This side plate carries one end of every fixed pivot in a hand-operated breaker mechanism. Coordinates are (x, height) in mm, from the breaker's middle and its mounting panel.

- Inner face 15 from the middle plane; case wall at 17.8.
- Turning: carrier journal 8 at (−8, 40); cradle shaft 3 at (6.5, 59.5); trip bar journal 4 at (−42, 75.1).
- Staked 3 mm tenons: lever stud (−7, 54); spacers (14.8, 61.3) and (−25.8, 40.2).
- Flat rockers pivot on 3 × 2 tabs at (−32.5, 48.5) and (−42.5, 40). Each has a second tab 9 above, and the trip bar, 3 thick, one 9 below its journal; the plate limits their swings to 8°, 10° and 11° from upright. The first rocker, the latch, also needs 0.25 of room to go back past upright, so that the trip bar can always drop in behind it.
- Base pads at height 7, x −12.5 to 19, with holes for M2.5 screws from below at x −7 and 13.5, 9.6 from the middle plane.
- Up to 350 N on the cradle shaft.
- 50,000 a year.

What matters here is the spacing of the pivots. A progressive die pierces them all at one station, so the spacing is as good as the tool. The plate is 1.5 mm DC01, zinc plated. The cradle sits midway between the two side plates, so each takes half of its shaft's load, and the worst bearing pressure is 175 / (3 × 1.5) = 39 N/mm², which mild steel takes.

Outside the plate only 1.3 mm is left to the case wall, so the foot is bent inward, with a 1 mm inside radius. The sheet alone would give an M2.5 screw 1.5 mm of thread. Drawn collars, 1.1 mm high, raise that to 2.6 mm.

Turning parts get play: 8.25 mm for the carrier, 3.15 for the cradle shaft, 4.2 for the trip bar. Staked tenons get 3.1 mm holes. A 3 × 2 mm tab measures 3.6 mm across its corners, so a round 3.7 mm hole is its bearing. The second tabs move in shaped windows whose ends are the stops, which saves separate stop pieces.

The model, in CadQuery:

```python
"""Left frame plate."""

import math

import cadquery as cq


def turn(point, angle):
    p, a = cq.Vector(point), math.radians(angle)
    return cq.Vector(p.x * math.cos(a) - p.y * math.sin(a), p.x * math.sin(a) + p.y * math.cos(a))


PAD = 7
CARRIER_AT, LEVER_AT, CRADLE_AT = cq.Vector(-8, 40), cq.Vector(-7, 54), cq.Vector(6.5, 59.5)
OPENING = 36
OVERRUN = 2
PLATE_T = 1.5
PLAY = 0.15
FRAME_IN = 15
BEND_R = 1
FOOT, FOOT_IN, FOOT_SCREWS, FOOT_SCREW_Y, COLLAR = (-12.5, 19), 4.5, (-7, 13.5), 9.6, (4, 1.1)
TENON_D = 3
JOURNAL_D = 8
CARRIER_STOP, SECTOR_END, SPACER_D = cq.Vector(31, 1.3), 25, 5
FRONT_SPACER = CARRIER_AT + turn(CARRIER_STOP + cq.Vector(0, SPACER_D / 2), OPENING)
REAR_SPACER = CRADLE_AT + turn((-37.5, -SPACER_D / 2), SECTOR_END + OVERRUN)
LATCH_AT, TRIP_BAR_AT, ARMATURE_AT = cq.Vector(-32.5, 48.5), cq.Vector(-42, 75.1), cq.Vector(-42.5, 40)
ROCKER_T = 2
TAB_HOLE = 3.7
TRIP_BAR_T = 3
TRIP_JOURNAL = 4
LATCH_SWING, TRIP_BAR_SWING, ARMATURE_SWING, LATCH_RETURN = 8, 11, 10, 0.25
LATCH_STOP = 9
TRIP_BAR_STOP = -9
ARMATURE_STOP = 9
KNEE = PAD + PLATE_T + BEND_R


def plate_side():
    """The inner side of the plate, seen with x to the right and z up."""
    return cq.Workplane("XZ", origin=(0, -FRAME_IN, 0))


def circles(diameter, *places):
    return plate_side().pushPoints(places).circle(diameter / 2).extrude(PLATE_T)


def stop_window(pivot, reach, thickness, swing, spare=0):
    """The window in which a rocker's stop tab swings from upright, with spare room behind it."""
    side = thickness / 2 if reach > 0 else -thickness / 2
    corners = [pivot + turn((x, reach + y), angle) for x, y, angle in
               ((side + spare, -2.2, 0), (side + spare, 2.2, 0), (-side, 2.2, swing), (-side, -2.2, swing))]
    return plate_side().polyline(corners).close().extrude(PLATE_T).edges("|Y").fillet(0.5)


def make_plate():
    """A frame plate above the bend of its foot."""
    plate = (
        plate_side()
        .polyline([(FOOT[0], KNEE), (FOOT[1], KNEE), (FOOT[1], 66), (-27, 66), (-36, 80.5), (-48, 80.5), (-48, 35),
                   (-27, 35), (FOOT[0], 20)])
        .close()
        .extrude(PLATE_T)
        .edges("|Y").edges("not <Z")
        .fillet(3)
    )
    for diameter, *places in ((JOURNAL_D + 0.25, CARRIER_AT), (TENON_D + PLAY, CRADLE_AT), (TRIP_JOURNAL + 0.2, TRIP_BAR_AT),
                              (TENON_D + 0.1, LEVER_AT, FRONT_SPACER, REAR_SPACER), (TAB_HOLE, LATCH_AT, ARMATURE_AT)):
        plate = plate.cut(circles(diameter, *places))
    return (
        plate
        .cut(stop_window(LATCH_AT, LATCH_STOP, ROCKER_T, LATCH_SWING, LATCH_RETURN))  # spare room, so that the trip bar always drops in behind the latch
        .cut(stop_window(TRIP_BAR_AT, TRIP_BAR_STOP, TRIP_BAR_T, TRIP_BAR_SWING))
        .cut(stop_window(ARMATURE_AT, ARMATURE_STOP, ROCKER_T, ARMATURE_SWING))
    )


def make_foot():
    """The foot with its bend and screw collars."""
    bend_y = -(FRAME_IN - BEND_R)
    screws = [(x, -FOOT_SCREW_Y) for x in FOOT_SCREWS]
    foot = (
        cq.Workplane("YZ", origin=(FOOT[0], 0, 0))
        .moveTo(-FOOT_IN, PAD)
        .lineTo(bend_y, PAD)
        .tangentArcPoint((-FRAME_IN - PLATE_T, KNEE), relative=False)
        .lineTo(-FRAME_IN, KNEE)
        .radiusArc((bend_y, PAD + PLATE_T), -BEND_R)
        .lineTo(-FOOT_IN, PAD + PLATE_T)
        .close()
        .extrude(FOOT[1] - FOOT[0])
        .edges("|Z").edges(">Y")
        .fillet(2)
    )
    collars = (
        cq.Workplane("XY", origin=(0, 0, PAD + PLATE_T))
        .pushPoints(screws)
        .circle(COLLAR[0] / 2)
        .extrude(COLLAR[1])
    )
    holes = (
        cq.Workplane("XY", origin=(0, 0, PAD))
        .pushPoints(screws)
        .circle(2.5 / 2)  # M2.5
        .extrude(PLATE_T + COLLAR[1])
    )
    return foot.union(collars).cut(holes)


result = make_foot().union(make_plate())
```
